A small brushed motor drives the first wheel of a gear train through this pinion. Heights are from the motor's front face, in mm.

- Motor shaft: Ø1.5, tip at 3.7. A boss on the motor face is 1 high.
- Mating wheel: 51 teeth, module 0.3, pressure angle 20°, profile shift −0.5. It lies 9.0 away, between heights 2.2 and 3.2.
- Backlash: 0.04.
- The pinion turns in a hollow Ø3.86 at its narrowest, with a roof at 4.0.
- Load: 2.1 mN·m at stall; 16,400 rpm unloaded.
- It must stay on the shaft without a key or adhesive.
- Quantity: 200,000 a year.

The centre distance fixes the tooth count: 2 × 9.0 / 0.3 − 51 = 9. So few teeth would be undercut at 20°, so the profile is shifted by +0.5, matching the wheel. The tips are shortened by 0.1 module. They come to 3.54 mm across and clear the hollow by 0.16 mm a side.

Only 0.38 mm is left between the bore and the tooth roots. That thin ring has to hold a press fit at speed, so I use free-cutting brass. The blank is turned and drilled, the bore reamed, and the teeth hobbed true to the bore.

The bore is 1.49 mm, a press of 0.01 mm. A heavier press would stretch the thin ring further. A 0.15 mm lead-in starts it on the shaft. The pinion is 2.4 mm long, from 1.3 mm above the motor face to the shaft tip. It clears the motor boss and covers the whole wheel face.

The model, in build123d:

```python
"""Motor pinion. Brass, pressed on the motor shaft. z = 0 is its lower end, 1.3 mm above the motor's front face"""

import math
from collections import namedtuple
from build123d import *

DRAFT = 0.5
LEAD_IN = 0.3
Stage = namedtuple("Stage", "module pinion wheel angle shift backlash")
STAGE_1 = Stage(0.3, 9, 51, 20, 0.5, 0.04)  # a hobbed brass pinion
TIP_RELIEF = 0.1  # modules off the tips of the pinions
PIN_LEAD_IN = 0.15
PINION_H = 2.4
PINION_PRESS = 0.01
MOTOR_SHAFT_D = 1.5
ON_BASE = (Align.CENTER, Align.CENTER, Align.MIN)


def lean(height, draft=DRAFT):
    """How far a drafted wall moves in over that height."""
    return height * math.tan(math.radians(draft))


def polar(radius, angle):
    return radius * math.cos(angle), radius * math.sin(angle)


def gear_outline(module, teeth, angle, shift, backlash, first_tooth, relief=0):
    """Involute teeth with round roots; one tooth points along first_tooth."""
    alpha = math.radians(angle)
    pitch_r = module * teeth / 2
    base_r = pitch_r * math.cos(alpha)
    tip_r = pitch_r + module * (1 + shift - relief)
    root_r = pitch_r - module * (1.25 - shift)
    foot_r = root_r + 0.25 * module
    start_r = max(foot_r, base_r)
    thickness = math.pi / 2 + 2 * shift * math.tan(alpha) - backlash / module / 2

    def half_angle(r):
        roll = math.acos(min(base_r / r, 1))
        return thickness / teeth + math.tan(alpha) - alpha - math.tan(roll) + roll

    radii = [start_r + (tip_r - start_r) * (k / 3) ** 1.3 for k in range(4)]
    step = 2 * math.pi / teeth
    rising = [polar(r, -half_angle(r)) for r in radii]
    falling = [polar(r, half_angle(r)) for r in reversed(radii)]
    with BuildLine() as tooth:
        Spline(*rising)
        Line(rising[-1], falling[0])
        Spline(*falling)
        ThreePointArc(falling[-1], polar(root_r, step / 2), polar(start_r, step - half_angle(start_r)))
    ring = Wire([edge.rotate(Axis.Z, first_tooth + 360 * n / teeth) for n in range(teeth) for edge in tooth.edges()])
    return Sketch([Face(ring)])


def pinion_outline(stage, toward):
    """The pinion of a stage, with a tooth toward its wheel."""
    return gear_outline(stage.module, stage.pinion, stage.angle, stage.shift, stage.backlash, toward, TIP_RELIEF)


def peg(d, z0, z1, places=((0, 0),), draft=DRAFT, mode=Mode.ADD):
    """Drafted round bosses or holes of the part being built: d across at z0, narrowing toward z1."""
    with Locations(*[Location((x, y, z0), (0 if z1 > z0 else 180, 0, 0)) for x, y in places]):
        if draft:
            Cone(d / 2, d / 2 - lean(abs(z1 - z0), draft), abs(z1 - z0), align=ON_BASE, mode=mode)
        else:
            Cylinder(d / 2, abs(z1 - z0), align=ON_BASE, mode=mode)


def mouth(d, z, way, places=((0, 0),), size=LEAD_IN):
    """A 45 degree lead-in on holes of that diameter, which open at z and run along way (1 up, -1 down)."""
    peg(d + 2 * size, z, z + way * 2 * size, places, draft=45, mode=Mode.SUBTRACT)


with BuildPart() as pinion:
    extrude(pinion_outline(STAGE_1, 0), amount=PINION_H)
    peg(MOTOR_SHAFT_D - PINION_PRESS, 0, PINION_H, draft=0, mode=Mode.SUBTRACT)
    mouth(MOTOR_SHAFT_D - PINION_PRESS, 0, 1, size=PIN_LEAD_IN)

result = pinion.part
```
